Top plate of a small robot car, carrying tank, boards and sensors. Datum: plate centre, nose to −y, mm.
- Supports below, M3 screws: (±46,±114), (0,−72), (0,79).
- Tyres pass outside |x|=51, |y| 25–91.
- Tank: 3 mm pegs (0,31.5), (0,66.5); 12 mm strap through (−11,20.5), (−11,77.5).
- Upright 3 mm walls: 12 mm tongues at (±22,13.5) along x, (7,−12) along y; M3 at (±42,13.5), (7,3).
- Battery cup: M3 (−9.5,−36), (4.5,−36).
- Charger: M2 (22,−105), (34,−105); leads (28,−77). Its 1.1 mm lead to the pump's board loops round the nose at (−4,−132).
- Wheel sensors, 11 × 6, hang through (±20.5,−58); M3 (−9.5,−58), (31.5,−58).
- Switch: 12.9 × 19.2 at (62,−4). Fuse: 12 mm at (24,82.5). Leads rise at (±20,−17).
- Keep drops off a cell below: |x|<38, y −107 to −87.
- Load: 13 N, car lifted by its tank. The nose takes wall bumps.
- Room 300 × 180. 1,000 a year.

Everything here is a flat pattern of holes, so the deck is laser-cut from 3 mm extruded acrylic, with no tool to pay off at 1,000 a year.

The tyres set the outline. The waist is 98 mm wide, 2 mm clear of each tyre. Between the wheels it widens to 148 mm, which carries the switch and the wide wall. Wings 150 mm across stand before and behind the wheels, and the curved nose would meet a wall at its middle first, but the lead that loops round it there lies 4 mm ahead of the edge and would be crushed. That lead must go down through the charger's opening at (28,−77) instead.

Lifting by the tank bends the deck between the two centre supports, 151 mm apart: 13 × 30 × 121/151 = 313 N mm. Under the tank's centre the rear copies of the sensor openings leave 88 mm of width, so the stress is 313/132 = 2.4 MPa, little for acrylic.

Tongue slots are 0.4 mm wider than the nominal sheet, because its thickness varies by 0.3. The area over the cell stays closed but for the charger's two screw holes. The grille at the rear and the slots at both ends are spare openings.

The nose takes the bumps, so it has neither the long slot of the rear end nor the two 3.4 mm holes beyond it. Such a slot would leave a strip 64 mm long, 10 mm deep at the middle and 7 mm at its ends. Against a hard wall at 0.8 m/s, the 1.1 kg car would put about 340 N on this strip, with a like plate below taking as much. That is about 90 MPa at the strip's ends, and acrylic breaks near 70. Left whole, the nose is stiffer and is hit harder, but it is 54 mm deep on the centre line, a section of 3 × 54²/6 = 1458 mm³. Even four times the force, borne across the 98 mm waist, bends it by 1360 × 98/8 = 16,660 N mm, which is 11 MPa. The plate below meets the wall too, so its designer is asked to leave the same slot and holes out of its nose.

CAD program (build123d, mm):

```python
"""Upper deck. Closed over the nose cell, so that drops from the nozzle stay off it."""

from functools import cache
from build123d import *

SHEET = 3
DECK_L, DECK_W, WAIST_W = 256, 152, 98  # the wings' rounded tips leave 150
WING_Y = 94  # back edge of the bumper wings
NOSE_R, NOSE_ANGLE = 140, 19
TAB_W, TAB_L = 148, 36  # side tabs between the wheels
M3_LASER = 3.4
M2_LASER = 2.4
PLAY = 0.4
PILLARS = [(-46, -114), (46, -114), (0, -72), (0, 79), (-46, 114), (46, 114)]
GRILLE_X, GRILLE_Y, GRILLE_PITCH, GRILLE_L = 25, 95, 6, 8
LEAD_SLOT_X, LEAD_SLOT_Y = 20, -17
WHEELBASE = 116
AXLE_Y = WHEELBASE / 2
DISC_X = 20.5
FORK_SCREW = 11
BLOCK_AT = (-2.5, -36)
CUP_SCREWS = 14
SWITCH_AT = (62, -4)
FUSE_AT = (24, 82.5)
CHARGER_W = 17.5
CHARGER_AT = (28, -100.5)
CHARGER_HOLES = [(-6, -4.5), (6, -4.5)]
CHARGER_WAY_Y, CHARGER_WAY_L = -77, 13  # lead way behind the cell
WALL_Y, WALL_TABS, WALL_SCREWS, TENON = 12, (-22, 22), (-42, 42), 12  # bulkhead
TANK_Y = 49
TANK_PEGS = [(0, -17.5), (0, 17.5)]
STRAP_X = -11
STRAP_W = 12
STRAP_SPAN = 54
HOSE_X = 7
MAST_TAB_Y = -12
MAST_SCREW_Y = 3
CUT = Mode.SUBTRACT
SIDES = (-1, 1)


def row(count, pitch):
    return [(k - (count - 1) / 2) * pitch for k in range(count)]


@cache
def deck_plan():
    """The outline and the openings that both decks share."""
    with BuildSketch() as plan:
        with BuildLine():
            Polyline((0, DECK_L / 2), (0, 0), (TAB_W / 2, 0), (TAB_W / 2, TAB_L / 2), (WAIST_W / 2, TAB_L / 2), (WAIST_W / 2, WING_Y), (DECK_W / 2, WING_Y))
            nose = CenterArc((0, DECK_L / 2 - NOSE_R), NOSE_R, 90, -NOSE_ANGLE)
            TangentArc(nose @ 1, (DECK_W / 2, WING_Y), tangent=nose % 1)
        make_face()
        fillet([v for v in plan.vertices() if v.X > WAIST_W / 2 - 1 and v.Y > 1], 1.5)
        with Locations((50, 104)):
            SlotOverall(30, 3.5, rotation=-26, mode=CUT)
        with Locations((60, 107)):
            Circle(M3_LASER / 2, mode=CUT)
        with Locations((DISC_X, AXLE_Y)):  # cross for a slot sensor
            Rectangle(12, 6.4, mode=CUT)
            Rectangle(5, 18, mode=CUT)
        mirror(about=Plane.YZ)
        mirror(about=Plane.XZ)
        with Locations((0, 116)):  # at the rear only, as the nose takes wall bumps
            SlotOverall(64, 3.5, mode=CUT)
        with Locations((-7, 123), (7, 123), *PILLARS):
            Circle(M3_LASER / 2, mode=CUT)
    return plan.sketch


def grille():
    """A round opening between two rows of slots, behind the rear axle."""
    with BuildSketch() as openings:
        with Locations((0, GRILLE_Y + 2)):
            Circle(9.5)
        with Locations(*[(side * GRILLE_X, GRILLE_Y) for side in SIDES]), GridLocations(GRILLE_PITCH, 0, 4, 1):
            Rectangle(SHEET, GRILLE_L)
    return openings.sketch


FORK_SCREWS = [(side * DISC_X + FORK_SCREW, -AXLE_Y) for side in SIDES]
CUP_HOLES = [(BLOCK_AT[0] + x, BLOCK_AT[1]) for x in row(2, CUP_SCREWS)]
CHARGER_SCREWS = [(CHARGER_AT[0] + x, CHARGER_AT[1] + y) for x, y in CHARGER_HOLES]
PEG_HOLES = [(x, TANK_Y + y) for x, y in TANK_PEGS]
FOOT_SCREWS = [(x, WALL_Y + SHEET / 2) for x in WALL_SCREWS] + [(HOSE_X, MAST_SCREW_Y)]

with BuildPart() as deck:
    with BuildSketch():
        add(deck_plan())
        add(grille(), mode=CUT)
        with Locations(*FORK_SCREWS, *CUP_HOLES, *PEG_HOLES, *FOOT_SCREWS):
            Circle(M3_LASER / 2, mode=CUT)
        with Locations(*CHARGER_SCREWS):
            Circle(M2_LASER / 2, mode=CUT)
        with Locations((STRAP_X, TANK_Y)), GridLocations(0, STRAP_SPAN + SHEET, 1, 2):  # slots for the tank's strap
            RectangleRounded(STRAP_W + 2, SHEET, 0.8, mode=CUT)
        with Locations(*[(x, WALL_Y + SHEET / 2) for x in WALL_TABS]):
            Rectangle(TENON + PLAY, SHEET + PLAY, mode=CUT)
        with Locations((HOSE_X, MAST_TAB_Y)):
            Rectangle(SHEET + PLAY, TENON + PLAY, mode=CUT)
        with Locations(*[(side * LEAD_SLOT_X, LEAD_SLOT_Y) for side in SIDES]):  # lead ways
            RectangleRounded(16, 18, 4, mode=CUT)
        with Locations((CHARGER_AT[0], CHARGER_WAY_Y)):
            RectangleRounded(CHARGER_W + 1, CHARGER_WAY_L, 1.5, mode=CUT)
        with Locations(SWITCH_AT):  # KCD1 cut-out
            Rectangle(12.9, 19.2, mode=CUT)
        with Locations(FUSE_AT):
            Circle(6.1, mode=CUT)
    extrude(amount=SHEET)

result = deck.part
```
